This is the inboard plate of a track unit's welded frame; the unit bolts to the robot's centre frame and must come off as a whole. Sizes are from the axle line (z) and the robot's middle (x).

Bolted side: four 18 mm pilots, 5.5 mm long with 24 mm shoulders, at x ±126, z ±21. The upper two sit on accurate bars, the lower two on welded bosses that may be 0.8 mm off. A 22 mm hexagon clamps each joint from outside.

Welded in: bridge tabs 12 × 20 at x ±103, z 0; 10 × 52 at x 153, z 0; a 12 mm square bar at x -153, z -30. Sliding: the idler axle's 16 mm pilot, x -274 to -228, put in from the front. Roller axles: 12 mm pilots at x ±55, z -34, put in from below.

The track's inside is 73 mm from the axle line and, at the front, from the idler's axis. The track pulls up to 1.44 kN through this plate. Wet grit; 60 a year.

The joint to the centre frame sets the thickness. The pilots are 5.5 mm long, so a 6 mm plate is gripped between shoulder and hexagon, and the pilot never takes the clamp. Strength is no issue: 1.44 kN on the 330 mm² left beside the tallest tab's opening is 4.4 MPa.

Four tight holes would never go on together. One upper hole, 18.4 mm, locates the unit; the other is a slot 1.6 mm longer, and the lower two are 19.6 mm, with 0.8 mm of room all round.

The idler's slot is open at the front and the rollers' slots at the bottom, so wheels go in complete with their axles. The plate is 108 mm high and tapers to 60 mm at the nose: with the idler fully back, a full-height corner would reach beyond the track's 73 mm. Everything is one laser-cut outline in stainless 316, with 0.4 mm of play round the tabs.

CAD program (CadQuery, mm):

```python
"""Inner plate, drawn flat: x is from the robot's middle, y is the height from the axle line, and z runs outward from the face on the shoulders."""

import cadquery as cq

LEFT, RIGHT = SIDES = (-1, 1)
CUT_PLAY = 0.4  # a tab or pilot in a laser-cut opening
WELD_PLAY = 0.8  # across a weldment
TRACK_PITCH = 63
TRACK_LINKS = 23
SPROCKET_TEETH = 7
WHEELBASE = (TRACK_LINKS - SPROCKET_TEETH) * TRACK_PITCH / 2
SPROCKET_X = 250
IDLER_X = SPROCKET_X - WHEELBASE
WHEEL_R = 66
POST_X, POST_Z = 126, 21  # the four bolts, from the robot's middle and the axle line
PLATE_T = 6
PLATE_H, PLATE_NOSE_H, PLATE_R = 54, 30, 10  # over and under the axles
PLATE_TAPER_X, PLATE_REAR = -170, 168
TAKE_UP, SLACK_OFF = 20, 26  # the idler goes forward for 2.8 % of the track's length, and so far back that the horns lift over it
BRIDGE_X = 103
BRIDGE_T = 12
BRIDGE_BOTTOM = -36
BRIDGE_TAB = 20
MOTOR_BRIDGE_X = 153
MOTOR_BRIDGE_T = 10
MOTOR_TAB = 52
IDLER_PILOT = 16
ROLLER_PILOT = 12
ROLLER_R, ROLLER_XS = 32, (-55, 55)
ROLLER_Z = ROLLER_R - WHEEL_R  # from the axles
AXLE_WASHER_D = 28
PLATE_FRONT = IDLER_X - TAKE_UP - AXLE_WASHER_D / 2
BAR_PILOT_D = 18


def track_plate():
    """What both plates of a track frame have: slots for the idler and the rollers, and seats for the bridges and the shoe bar."""
    idler_slot = 2 * (IDLER_X + SLACK_OFF - PLATE_FRONT) + IDLER_PILOT + CUT_PLAY
    roller_slot = 2 * (ROLLER_Z - CUT_PLAY / 2 + PLATE_H) + ROLLER_PILOT + CUT_PLAY
    return (
        cq.Workplane("XY")
        .polyline([
            (PLATE_FRONT, -PLATE_NOSE_H),
            (PLATE_TAPER_X, -PLATE_H),
            (PLATE_REAR, -PLATE_H),
            (PLATE_REAR, PLATE_H),
            (PLATE_TAPER_X, PLATE_H),
            (PLATE_FRONT, PLATE_NOSE_H),
        ])
        .close()
        .extrude(PLATE_T)
        .edges("|Z")
        .fillet(PLATE_R)
        .pushPoints([(PLATE_FRONT, 0)])
        .slot2D(idler_slot, IDLER_PILOT + CUT_PLAY)
        .cutBlind(PLATE_T)
        .pushPoints([(x, -PLATE_H) for x in ROLLER_XS])
        .slot2D(roller_slot, ROLLER_PILOT + CUT_PLAY, 90)
        .cutBlind(PLATE_T)
        .pushPoints([(-BRIDGE_X, 0), (BRIDGE_X, 0)])
        .rect(BRIDGE_T + CUT_PLAY, BRIDGE_TAB + CUT_PLAY)
        .cutBlind(PLATE_T)
        .pushPoints([(MOTOR_BRIDGE_X, 0)])
        .rect(MOTOR_BRIDGE_T + CUT_PLAY, MOTOR_TAB + CUT_PLAY)
        .cutBlind(PLATE_T)
        .pushPoints([(-MOTOR_BRIDGE_X, BRIDGE_BOTTOM + BRIDGE_T / 2)])
        .rect(BRIDGE_T + CUT_PLAY, BRIDGE_T + CUT_PLAY)
        .cutBlind(PLATE_T)
    )


def make_inner_plate():
    """One cross bar's pilot locates it, the other's lies in a slot, and the stub bosses' have room for the weldment's errors"""
    return (
        track_plate()
        .pushPoints([(POST_X, POST_Z)])
        .circle((BAR_PILOT_D + CUT_PLAY) / 2)
        .cutBlind(PLATE_T)
        .pushPoints([(-POST_X, POST_Z)])
        .slot2D(2 * WELD_PLAY + BAR_PILOT_D + CUT_PLAY, BAR_PILOT_D + CUT_PLAY)
        .cutBlind(PLATE_T)
        .pushPoints([(s * POST_X, -POST_Z) for s in SIDES])
        .circle(BAR_PILOT_D / 2 + WELD_PLAY)
        .cutBlind(PLATE_T)
    )


result = make_inner_plate()
```
